This tube joins a pipette's handle to its lower end, and the piston's drive runs inside it. Heights are from the frame's lower face.

- Frame: M16 x 1 internal thread, free up to +9.4.
- Shaft, below: M13 x 1 internal thread with its rim at −26. In it lies a seal retainer 11.8 mm across, which the tube must press down at −33.
- Inside: a piston holder 9.1 mm across, its top moving between +6.1 and −9.7, on a 9 mm spring that reaches down to −33. A 3 mm push rod enters from above. The holder must stay in when the unit is taken off.
- Outside: the ejector's plate, 2.5 mm thick with a hexagon hole 13.44 mm across flats, comes on from below. It slides 6 mm, and its top must stop at −2. The hand unscrews the unit through this hexagon. The ejector's spring is 15.8 mm inside.
- Two 2 mm rods pass 11.1 mm from the axis.

Loads and environment: 90 N upward from the shaft, steam at 121 °C. 40,000 a year.

Screws at both ends, a slide outside and a bore inside can all be one moulding. PPS-GF40 gives stiff threads that bear steam. Two mould halves form the threads and the hexagon, and a core the bore.

- **Flange:** 18.6 mm across and 2 mm thick. It seats on the frame, stops the ejector's plate at −2 and clears the rods by 0.8 mm.
- **Hexagon:** 13.2 mm across flats, so the plate has 0.12 mm a side and first passes over the M13 thread. Its corners, 15.2 mm across, lead the ejector's spring.
- **Bore:** 10.06 mm at the foot and 9.3 mm at the top. The taper is draft, and the wall keeps the long spring from bowing into the piston.
- **Top wall:** 1.2 mm thick with a 5 mm hole, which passes the push rod and keeps the 9.1 mm holder in.
- **Foot:** the weakest ring, between bore and thread root, is about 29 mm². A 90 N stab gives 90/29 = 3.1 MPa there.

The model, in CadQuery:

```python
"""Piston guide. Heights count from its foot, 33 mm below the frame's lower face."""

import math

import cadquery as cq

FOOT = 149
FLANGE_Z = 14
UNIT_D = 16
UNIT_L = 8.2
GUIDE_Z, GUIDE_HEX, JOINT_D, JOINT_L = 130, 13.2, 13, 7  # M13 x 1
GUIDE_NECK = FOOT + FLANGE_Z - GUIDE_Z

top = GUIDE_NECK + UNIT_L
hexagon = (
    cq.Workplane("XY", origin=(0, 0, JOINT_L + 0.5))
    .polygon(6, GUIDE_HEX / math.cos(math.pi / 6))
    .extrude(GUIDE_NECK - JOINT_L - 2.5)
)
bore = (
    cq.Workplane("XZ")
    .polyline([(0, 0), (5.03, 0), (4.65, top - 1.2), (2.5, top - 1.2), (2.5, top), (0, top)])
    .close()
    .revolve(360, (0, 0, 0), (0, 1, 0))
)
guide = (
    cq.Workplane("XY")
    .circle(JOINT_D / 2)
    .extrude(JOINT_L + 0.5)
    .union(hexagon)
    .faces(">Z")
    .workplane(origin=(0, 0, 0))
    .circle(9.3)
    .extrude(2)
    .faces(">Z")
    .workplane(origin=(0, 0, 0))
    .circle(UNIT_D / 2)
    .extrude(UNIT_L)
    .cut(bore)
)

result = guide
```
